The aiming head of a ball thrower turns on this part, and the balls rise through it. Heights are from the fixed neck's top; the axis is vertical.

- Bearings, 50 mm bore: at -42 to -36 and -4 to 2. The upper inner race carries the weight.
- Retainer: a fixed M5 screw at -14, its tip 24 mm from the axis.
- Balls up to 40.6 mm arrive from a 44 mm bore that ends at -44.
- Hose above: 53 mm outside, its end at 64, 16 mm held, no glue.
- Two side plates, inner faces 64 mm apart: M5 screws at 34 and 54, 4 mm dowels at 44 and 74.
- Gear plate: top face at 15, bore 54.2; M3 screws at (0, -31.5) and (±20, 24.5), y forward.
- Circuit board posts, M3, at the rear: 56 and 68.
- Overturning 3 N m, drive 4 N m, travel 20° each way.
- 2,000 a year.

Nearly every interface is round and shares one axis, so the part is turned from 6061-T6 tube; only the side flats are milled. It is anodised black.

The 50 mm journal runs through both bearings, and a 54 mm shoulder rests on the upper inner race. That shoulder also centres the gear plate, which is screwed up against the 70 mm body. A groove 47 mm across and 6 wide takes the retainer's tip: the turret turns freely but can't lift out. With the 43 mm bore it leaves a 2 mm wall, where 3 N m gives about 1 MPa.

The bore's lower mouth is chamfered to 44 mm, so rising balls meet no step. At the top a 53.1 mm socket, 16 deep, takes the hose, with three M4 set screws to grip it.

The flats are 64 mm apart, which leaves 10.5 mm of wall for the side plates' M5 threads. Dowel holes are reamed in the same jig, so that dowels set the plates' angle.

The model, in FreeCAD:

```python
"""Turret."""

import math
import FreeCAD as App
import Part
from FreeCAD import Vector

BALL_WAY = 44  # bore of channel, riser and hose
TAP_DEPTH = 10
DOWEL_D = 4
KEEPER_Z = -14
JOURNAL_D = 50
RACE = 2
YAW_PLATE_SCREWS = [(0, -31.5), (-20, 24.5), (20, 24.5)]
TURRET_D, TURRET_AF, TURRET_Z, TURRET_FLAT, TURRET_SCREWS = 70, 64, (-43, 2, 15, 80), 24, (34, 54)
TURRET_DOWELS = (44, 74)
JUNCTION_Z = 70
JUNCTION_HOLES = [(0, -14), (0, -2)]
HOSE_D = 53
HOSE_SOCKET = 16
TURRET_GRIP = (90, 210, 330)
X = Vector(1, 0, 0)
Z = Vector(0, 0, 1)


def sin(degrees):
    return math.sin(math.radians(degrees))


def cos(degrees):
    return math.cos(math.radians(degrees))


def polar(radius, degrees):
    return radius * cos(degrees), radius * sin(degrees)


def spin(profile):
    """Revolves corners (radius, z) about z."""
    points = [Vector(r, 0, z) for r, z in profile]
    face = Part.Face(Part.makePolygon(points + points[:1]))
    return face.revolve(Vector(0, 0, 0), Z, 360)


def drill(z, d, depth=40):
    """A hole along x at a height, so deep to each side of the z axis."""
    return Part.makeCylinder(d / 2, 2 * depth, Vector(-depth, 0, z), X)


def drill_blind(point, d, depth):
    """A blind hole with a flat bottom, up from a point."""
    return Part.makeCylinder(d / 2, depth, Vector(*point), Z)


def radial(z, degrees, d, reach=50):
    """A hole from the z axis outward."""
    return Part.makeCylinder(d / 2, reach, Vector(0, 0, z), Vector(*polar(1, degrees), 0))


def groove(d, z0, z1):
    return spin([(d / 2, z0), (d / 2 + 5, z0), (d / 2 + 5, z1), (d / 2, z1)])


def flats(across, z0, z1):
    """Two milled flats that face +x and -x."""
    return [Part.makeBox(20, 100, z1 - z0, Vector(x, -50, z0)) for x in (-across / 2 - 20, across / 2)]


def stepped(outside, inside, edge=0.5):
    """Corners of a turned sleeve from its steps (diameter, z0, z1), both from the bottom up, with chamfered mouths."""
    out, bore = ([(d / 2, z) for d, z0, z1 in steps for z in (z0, z1)] for steps in (outside, inside))
    mouth = lambda corner, r, z: [(corner[0] + r * edge, corner[1]), (corner[0], corner[1] + z * edge)]
    return mouth(out[0], -1, 1) + out[1:-1] + mouth(out[-1], -1, -1)[::-1] + mouth(bore[-1], 1, -1) + bore[-2:0:-1] + mouth(bore[0], 1, 1)[::-1]


SHOULDER_D = JOURNAL_D + 2 * RACE
TURRET = stepped([(JOURNAL_D, *TURRET_Z[:2]), (SHOULDER_D, *TURRET_Z[1:3]), (TURRET_D, *TURRET_Z[2:])], [(BALL_WAY - 1, TURRET_Z[0], TURRET_Z[3] - HOSE_SOCKET), (HOSE_D + 0.1, TURRET_Z[3] - HOSE_SOCKET, TURRET_Z[3])])
KEEPER_GROOVE = (JOURNAL_D - 3, KEEPER_Z - 3, KEEPER_Z + 3)

turret = spin(TURRET)
cuts = [groove(*KEEPER_GROOVE)]
cuts += flats(TURRET_AF, TURRET_FLAT, TURRET_Z[3])
cuts += [drill(z, 5) for z in TURRET_SCREWS]
cuts += [drill(z, DOWEL_D) for z in TURRET_DOWELS]
for angle in TURRET_GRIP:
    cuts.append(radial(TURRET_Z[3] - HOSE_SOCKET / 2, angle, 4))
for _, z in JUNCTION_HOLES:
    cuts.append(radial(JUNCTION_Z + z, 270, 3))
for x, y in YAW_PLATE_SCREWS:
    cuts.append(drill_blind((x, y, TURRET_Z[2]), 3, TAP_DEPTH))
for tool in cuts:
    turret = turret.cut(tool)

result = turret.removeSplitter()
Part.show(result)
```
